Under a freezer's cooling coil lies a sheet pan that catches meltwater. Fan air would rather slip through the space between pan and fins than through the fins. We want barriers standing on the pan, in two rows: one just ahead of the fins, one just behind. Each row has two equal pieces, so 8,000 a year.

Use the pan's upper face as datum. It is 1.2 mm aluminium 5052 and slopes by 2° toward the rear. The fins' lower edge is 19.5 mm above it at the front row and 24 mm at the rear. The coil's end plates reach down almost to the pan, 413 mm apart, and the barriers must pass up between them when the pan is lifted into place.

Meltwater must run along the pan's middle to an outlet behind the rear row. The air is at −35 °C; during defrost it is wet and mild. The air's push is negligible.

A simple angle does this. I make it from 1.2 mm 5052 sheet, the pan's own alloy and gauge, so it spot welds well and can't form a corroding pair with the pan in the wet. It is laser cut and folded.

One height has to serve both rows. With 22 mm the front pieces overlap the fins by about 2.5 mm, and stand just ahead of them. The rear ones end 2 mm below the fins, a slit that passes little air next to the open coil. The foot is 20 mm wide, which gives room for the welding electrodes.

Each piece is 198 mm long. Two in a row with 12 mm between them measure 408 mm, so they pass between the end plates with 2.5 mm to spare on each side. The 12 mm gap lies in the pan's middle and lets the water through.

The model, in build123d:

```python
"""Air dam."""

from build123d import *

SHEET = 1
LAP = 20  # the foot, for spot welds


def span(size, middle=0):
    return middle - size / 2, middle + size / 2


HOUSING_T = 1.2
DAM_L = 198
DAM_H = 22


def fold(plane, corners, ends, t=SHEET, radius=None):
    """Folded sheet that lies to the left of the line through the corners."""
    near = [Vector(c) for c in corners]
    left = [Vector(0, 0, 1).cross(b - a).normalized() for a, b in zip(near, near[1:])]
    far = [p + (m + n) * t / (1 + m.dot(n)) for p, m, n in zip(near, left[:1] + left, left + left[-1:])]
    with BuildSketch(plane.offset(ends[0])) as section:
        Polygon(near + far[::-1], align=None)
        for m, n, p, q in zip(left, left[1:], near[1:], far[1:]):
            for corner, extra in zip((q, p) if m.cross(n).Z > 0 else (p, q), (0, t)):
                fillet(section.vertices().sort_by_distance(corner)[0], (radius or t) + extra)
    extrude(section.sketch, ends[1] - ends[0], dir=plane.z_dir)


with BuildPart() as dam:
    fold(Plane.XZ, [(0, DAM_H), (0, 0), (LAP, 0)], span(DAM_L), HOUSING_T)

result = dam.part
```
